This piece hangs a rotary solenoid under a sorting gate's housing. The solenoid may stay on all day at 20 W, and its heat must reach the housing.

Datum: gate shaft axis at the housing's underside, z down; mm.

- Housing: M4 threads at x = -44 and 26, y = ±30.
- Solenoid: 59 across, mounting face at z = 33, boss 9.9 x 2 on the axis, M4 threads at y = ±15.
- A lever swings 12° each way about -x, down to z = 26. Its set screw is reached from +x.
- Buffers, 12 across and 15 long with M4 x 10 studs, at x = -31, z = 19, faces at y = ±9.5.
- A spring, inside diameter 8.8, bears at y = 24.5, x = -13.8, z = 19, around an 8 mm pin.
- Sensors M5 x 0.5 at x = -34.2, y = ±7.3, below the lever.
- Blows: about 0.04 J, up to ten a second. 12 a year.

Heat and blows both have to reach the housing by a short, thick path. A milled U of 6061 does this: 82 x 70 x 33 mm, with a 6 mm floor and two 10.5 mm walls. Through the walls, 20 W causes about 20 x 0.03 / (167 x 0.00172) = 2 K, joints not counted. A printed plastic bracket would trap the heat.

The channel is 49 mm wide, so a 15 mm buffer on each wall ends at y = 9.5 mm. The walls are just thicker than the buffers' 10 mm studs. One wall also takes the spring's pressed-in guide pin.

Both ends stay open: the cutter runs straight through, and a key reaches the lever's set screw.

The floor's top is at z = 27, 1 mm under the lever. It centres the solenoid's boss in a 10 mm hole and carries the sensors. Four long M4 screws pass through the walls.

The model, in CadQuery:

```python
"""Solenoid cradle. Leads the solenoid's heat into the housing; its walls carry the buffers and the spring.

Here z runs up, and the housing's underside is at z = -30; x and y are the brief's.
"""

import math

import cadquery as cq

gate_half_swing = 12
gate_bottom = -30
lever_r = 9.5
lever_z = -56
lever_h = 14
lever_mid = lever_z + lever_h / 2
lever_seat_at = (-13, 5)
solenoid_z = -63
solenoid_holes = 15
buffer_x = -31
buffer_l = 15
sensor_r = 35
guide_d = 8
cradle_x, cradle_w, cradle_floor, cradle_room = (-50, 32), 70, 6, lever_r + buffer_l
cradle_bolts = [(x, y) for x in (-44, 26) for y in (-30, 30)]
clearance = {3: 3.4, 4: 4.5, 5: 5.5, 6: 6.6}


def turned(point, angle):
    x, y = point
    a = math.radians(angle)
    return x * math.cos(a) - y * math.sin(a), x * math.sin(a) + y * math.cos(a)


gate_spring_x = turned(lever_seat_at, gate_half_swing)[0]
gate_sensors = [turned((-sensor_r, 0), s * gate_half_swing) for s in (1, -1)]

floor, wall = solenoid_z + cradle_floor, cradle_w / 2 - cradle_room
cradle_l = cradle_x[1] - cradle_x[0]

cradle = (
    cq.Workplane("XY", origin=(cradle_x[0], 0, solenoid_z))
    .box(cradle_l, cradle_w, gate_bottom - solenoid_z, centered=(False, True, False))
    .edges("|Z")
    .fillet(2)
)
room = cq.Workplane("XY", origin=(cradle_x[0], 0, floor)).box(
    cradle_l, 2 * cradle_room, gate_bottom - floor, centered=(False, True, False)
)
cradle = cradle.cut(room)

for d, centres, depth in (
    (10, [(0, 0)], cradle_floor),
    (clearance[4], [(0, -solenoid_holes), (0, solenoid_holes)], cradle_floor),
    (5, gate_sensors, cradle_floor),
    (clearance[4], cradle_bolts, gate_bottom - solenoid_z),
):
    cradle = cradle.cut(
        cq.Workplane("XY", origin=(0, 0, solenoid_z)).pushPoints(centres).circle(d / 2).extrude(depth)
    )

buffer_bores = (
    cq.Workplane("XZ", origin=(buffer_x, 0, lever_mid))
    .circle(4 / 2)
    .extrude(cradle_w / 2, both=True)
)
spring_bore = (
    cq.Workplane("XZ", origin=(gate_spring_x, cradle_w / 2, lever_mid))
    .circle((guide_d - 0.02) / 2)
    .extrude(wall)
)

result = cradle.cut(buffer_bores).cut(spring_bore)
```
